The user of our label gun sets eight characters one by one and needs to see which is chosen. This part shows it through a window on top of the head, and gives the click at each column. 200,000 a year.

Datum is the selector shaft's axis at the head's middle plane: x back, z up, y toward the knob. The shaft carries the part along y by up to 16 mm, on a 5.4 mm neck from y = 11.5 to 15.45. The columns are 2.2 mm apart, the first at y = -7.7.

Both side walls, 8.9 to 11.5 from the middle, have a slot 12.4 wide and 2.2 high, centred at x = -1.8, z = 9.9. The one away from the knob begins as a funnel, 3.8 high at the wall's inner face and down to 2.2 after 1.4 mm. Lower down, the knob-side wall is open from x = -0.85 to 2.3 and z = -11.7 to -7.2; the other has an opening there, out to y = -14.8. In the knob-side opening, at y = 10.2, z = -9.6, a sprung nib with 45 degree flanks presses forward as far as x = 0.2. The knob pulls with up to 6 N.

It has to be seen against a dark head, so it is moulded in red ABS, as one piece with three jobs.

On top, a flat frame 12 mm wide and 1.8 mm thick runs through both slots with 0.2 mm of play. Its opening leaves the chosen character visible, and a small tooth on the front rail points at its column. From the fourth column on, the frame's 2.8 mm end rail hides the character three columns before the chosen one. To read the whole line, the user pushes the knob back to one of the first three columns. A 3.8 mm yoke with a 5.7 mm hole sits on the shaft's neck, so the frame follows the knob but doesn't turn with it.

Below, a prong 2 mm thick and 3 mm high passes the nib. It has eight V notches at 2.2 mm pitch, 0.8 mm deep, with 45 degree flanks to match. Their bottoms are at x = 0.5, so the nib stays pressed in by 0.3 mm.

The frame reaches to y = -16. Both walls therefore guide it for the first three columns. At the fourth its tip is only just inside the second slot's funnel, and from the fifth on it hangs on the knob's side alone. On the way back the funnel leads it in again.

The part in CadQuery (millimetres):

```python
"""Pointer. A frame under the head's window, a yoke round the selector, and a notched prong for the click."""

import math
import cadquery as cq

fine_slope = 0.6
arm_in = 11.5
head_half = arm_in
head_in = 8.9
columns = 8
column_pitch = 2.2
column_y = [(k - (columns - 1) / 2) * column_pitch for k in range(columns)]
stub_d = 5.4
frame_x, frame_w, frame_under, frame_t, frame_tip, frame_end = -1.8, 12, 9, 1.8, 16, 2.8
prong_x, prong_w, prong_z, prong_h = 0.3, 2, -10, 3
yoke_t = 3.8

click_y = (head_in + head_half) / 2
click_depth = 0.8

top, tip = frame_under + frame_t, -frame_tip
bottom = prong_z - prong_h / 2

# The yoke's thickness, drafted below the frame
draft = (frame_under - bottom) * math.tan(math.radians(fine_slope))
yoke_section = (
    cq.Workplane("YZ", origin=(-11, 0, 0))
    .polyline([
        (head_half, top),
        (head_half, frame_under),
        (head_half + draft, bottom),
        (head_half + yoke_t - draft, bottom),
        (head_half + yoke_t, frame_under),
        (head_half + yoke_t, top),
    ])
    .close()
    .extrude(17)
)

# The yoke's side view, with the hole for the selector's stub
yoke = (
    cq.Workplane("XZ", origin=(0, head_half, 0))
    .polyline([(-10, top), (-10, frame_under), (-8.5, -3), (-2, bottom), (3.6, bottom), (4.8, frame_under), (4.8, top)])
    .close()
    .moveTo(0, 0)
    .circle(stub_d / 2 + 0.15)
    .extrude(-yoke_t)
)
yoke = yoke.edges("|Y").edges(">Z").fillet(1)
yoke = yoke.edges(cq.selectors.NearestToPointSelector((-8.5, head_half + yoke_t / 2, -3))).fillet(6)
yoke = yoke.intersect(yoke_section)

# The frame, its window open toward the yoke, with a mark at the first column
front, rear = frame_x - frame_w / 2, frame_x + frame_w / 2
mark = [
    (front + 2.2, column_y[0] - 1.2),
    (front + 3.8, column_y[0] - 0.2),
    (front + 3.8, column_y[0] + 0.2),
    (front + 2.2, column_y[0] + 1.2),
]
window = (
    cq.Workplane("XY", origin=(0, 0, frame_under))
    .polyline([
        (front + 2.2, head_half),
        (rear - 2.2, head_half),
        (rear - 2.2, tip + frame_end),
        (front + 2.2, tip + frame_end),
        *mark,
    ])
    .close()
    .extrude(frame_t)
)
frame = (
    cq.Workplane("XY", origin=(front, tip, frame_under))
    .box(frame_w, head_half - tip, frame_t, centered=False)
    .edges("|Z").edges("<Y")
    .fillet(1)
    .cut(window)
)

# The prong, with a notch for each column
face = prong_x + prong_w / 2
notches = (
    cq.Workplane("XY", origin=(0, 0, prong_z))
    .pushPoints([(face, click_y - k * column_pitch) for k in range(columns)])
    .polygon(4, 2 * click_depth)
    .extrude(prong_h / 2, both=True)
)
prong = (
    cq.Workplane("XY", origin=(face - prong_w, tip + 1.8, bottom))
    .box(prong_w, head_half + 1 - (tip + 1.8), prong_h, centered=False)
    .cut(notches)
)

result = yoke.union(frame).union(prong)
```
